A fuse holder slides in a sloping plastic barrel that reaches into a transformer's tank. A 4 mm hole through the barrel's side joins its bore to the gas space above the oil, so that gas pressure can't push oil up the bore. We want a valve in that hole: gas must pass slowly both ways, but a sudden surge of oil from outside must shut it.

The barrel is 36 mm across outside, and its wall is 6.9 mm thick at the hole. The fuse is drawn past the inner end, so nothing may project into the bore. The valve goes in by hand from outside before the barrel enters the tank, and can't be reached afterwards. It lives in mineral oil and its vapour, up to 65 K above the air. 1,000 a year.

A single piece of soft rubber can be both plug and flap, with no spring or loose disc to lose inside a sealed tank. Nitrile stands the oil, and moulding forms flutes, ribs and head together.

The stem is 4.5 mm across, so the 4 mm hole squeezes it by 0.25 mm a side and holds it. It goes 6 mm into the 6.9 mm wall and stays clear of the fuse.

Three round-bottomed flutes, 1.2 mm in radius, run the length of the stem to let gas through. They leave 9.9 mm² of rubber in a hole of 12.6 mm², and so 2.7 mm² for gas. Squeezed rubber keeps its volume, and nitrile swells a little in oil, so flutes of 0.9 mm radius, which leave 12.4 mm² of rubber, could all but close.

The head, 8 mm across and 0.4 mm thick, stands 0.3 mm off the barrel on the stem and three ribs. Gas passes under it. A surge of oil is to press the head's rim down between the ribs, over the flutes, and shut the vent; when the surge ends, the rubber springs back. The ribs end 2.5 mm from the axis, which leaves 1.5 mm of rim free to fold.

The rim has to be this long and thin to shut the vent. At 0.5 bar, which the tank is built for, nitrile with a modulus of 4 MPa can bend there by 1.5 × 0.05 × 1.5⁴ / (4 × 0.4³) = 1.5 mm, and needs 0.75 mm at most, where the barrel curves away from it. A head 1.2 mm thick and 1 mm off the barrel, with 1 mm of free rim, would bend by only 1.5 × 0.05 × 1⁴ / (4 × 1.2³) = 0.01 mm and leave the vent open. The surge that closes it is to be found by test.

The part in OpenSCAD (millimetres):

```openscad
// Vent plug. Gas passes under its head and along its flutes; a surge of oil is to fold the head down between the ribs and shut the vent

$fn = 96;

VENT_PLUG_D = 4.5;
VENT_PLUG_L = 6;
VENT_HEAD_D = 8;
VENT_HEAD_T = 0.4;  // thin enough for its rim to fold down to the barrel
VENT_LIFT = 0.3;
VENT_FLUTE_D = 2.4;  // leaves room for gas when the stem is squeezed
VENT_RIB = [2.5, 1];
eps = 0.01;

module fluted_plug() {
    translate([0, 0, -VENT_PLUG_L])
        linear_extrude(VENT_PLUG_L + VENT_LIFT + eps)
            difference() {
                circle(d = VENT_PLUG_D);
                for (a = [30, 150, 270])
                    rotate(a)
                        translate([VENT_PLUG_D / 2, 0])
                            circle(d = VENT_FLUTE_D);
            }
}

module ribs() {
    linear_extrude(VENT_LIFT + eps)
        for (a = [90, 210, 330])
            rotate(a)
                translate([0, -VENT_RIB[1] / 2])
                    square(VENT_RIB);
}

union() {
    fluted_plug();
    ribs();
    translate([0, 0, VENT_LIFT])
        cylinder(d = VENT_HEAD_D, h = VENT_HEAD_T);
}
```
